Two cells lie side by side in a plastic battery box, and one contact has to join them in series at the end of the bay. It carries up to 3.6 A; 20,000 boxes a year.

Datum: midway between the cells, at the height of their axes, which are 19.8 mm apart. One cell presses its plus button on the contact. The other is reached by a coil spring, 7.2 mm outside and 0.7 mm wire, soldered to the contact and centred on its cell. Each pushes with 4 to 12 N.

The contact slides down between backing ribs and two hooks. The hooks' side faces stand at ±16.05 mm, up to 4.5 mm below the datum, and their fronts stand 1.5 mm proud of the contact's face. A reversed cell's flat end must not touch; a button is 1.2 mm high. The floor is 10.3 mm below the datum and the lid 9.5 mm above. The contact must stay put when a cell is pulled out.

The part is flat apart from its contact points, so I stamp it from 0.4 mm DC01 strip. Nickel plating keeps the contact clean and takes solder. Over 19.8 mm between the cells, a strip 16 mm high has about 0.4 milliohm, or 1.5 mV at 3.6 A.

Each cell gets a dimple 0.8 mm high. That stays 0.7 mm behind the hooks' fronts, so a flat end can't reach it, while a 1.2 mm button can. The dimple's 5.4 mm foot fits inside the spring's 5.8 mm and centres it for soldering.

The plate is 31.8 mm wide and slides in freely. Near the floor a sharp barb on each edge stands out 0.3 mm and bites into the hook. The other body corners are rounded to 0.5 mm. Two ears with 1.6 mm holes end 0.2 mm under the lid.

CAD program (FreeCAD, mm):

```python
"""Link plate."""

import math
import FreeCAD as App
import Part
from FreeCAD import Vector

WALL = 1.2
CELL_X = 9.9
CELL_Z = 11.5
PLATE_T, PLATE_W, PLATE_H, EAR_W, EAR_H, EAR_HOLE = 0.4, 12, 16, 4, 3.6, 1.6
DIMPLE_D, DIMPLE_H = 3.8, 0.8
BARB, BARB_FOOT, BARB_TOP = 0.3, 1, 2.5


def pillar(d, z0, z1, at=((0, 0),), draft=0):
    """Round bosses or holes, d across at z0, narrowing toward z1 by the draft."""
    h = z1 - z0
    if draft:
        top = d / 2 - h * math.tan(math.radians(draft))
        return [Part.makeCone(d / 2, top, h, Vector(x, y, z0)) for x, y in at]
    return [Part.makeCylinder(d / 2, h, Vector(x, y, z0)) for x, y in at]


def plate_outline(cells):
    """Corners of a contact plate and their radii, with an ear over each cell; y is the height above the cells' axis.
    A sharp barb on each edge bites into its hook, so that the plate stays in the open box when a cell is pulled out."""
    low, high, half = WALL - CELL_Z, WALL + PLATE_H - CELL_Z, max(cells) + PLATE_W / 2
    ears = [p for x in sorted(cells, reverse=True) for p in ((x + EAR_W / 2, high), (x + EAR_W / 2, high + EAR_H), (x - EAR_W / 2, high + EAR_H), (x - EAR_W / 2, high))]
    edge = [(half, low, PLATE_CORNER), (half, low + BARB_FOOT, 0), (half + BARB, low + BARB_TOP, 0), (half, low + BARB_TOP, 0), (half, high, PLATE_CORNER)]
    return edge + [(x, y, PLATE_CORNER) for x, y in ears] + [(-x, y, r) for x, y, r in edge[::-1]]


EAR_HOLE_Y = WALL + PLATE_H + EAR_H - EAR_W / 2 - CELL_Z
PLATE_CORNER = 0.5
cells = (CELL_X, -CELL_X)

centres, corners = [(x, 0) for x in cells], plate_outline(cells)
points = [Vector(x, y, 0) for x, y, _ in corners]
blank = Part.Face(Part.makePolygon(points + points[:1]))
plate = blank.extrude(Vector(0, 0, PLATE_T))
rounded = [Vector(x, y, PLATE_T / 2) for x, y, r in corners if r]
plate = plate.makeFillet(PLATE_CORNER, [e for e in plate.Edges if any(e.CenterOfMass.distanceToPoint(p) < 1e-3 for p in rounded)])
plate = plate.cut(pillar(EAR_HOLE, 0, PLATE_T, [(x, EAR_HOLE_Y) for x in cells]))
plate = plate.fuse(pillar(DIMPLE_D + 2 * DIMPLE_H, PLATE_T, PLATE_T + DIMPLE_H, centres, 45))
plate = plate.cut(pillar(DIMPLE_D + 2 * DIMPLE_H, 0, DIMPLE_H, centres, 45))

result = plate.removeSplitter()
Part.show(result)
```
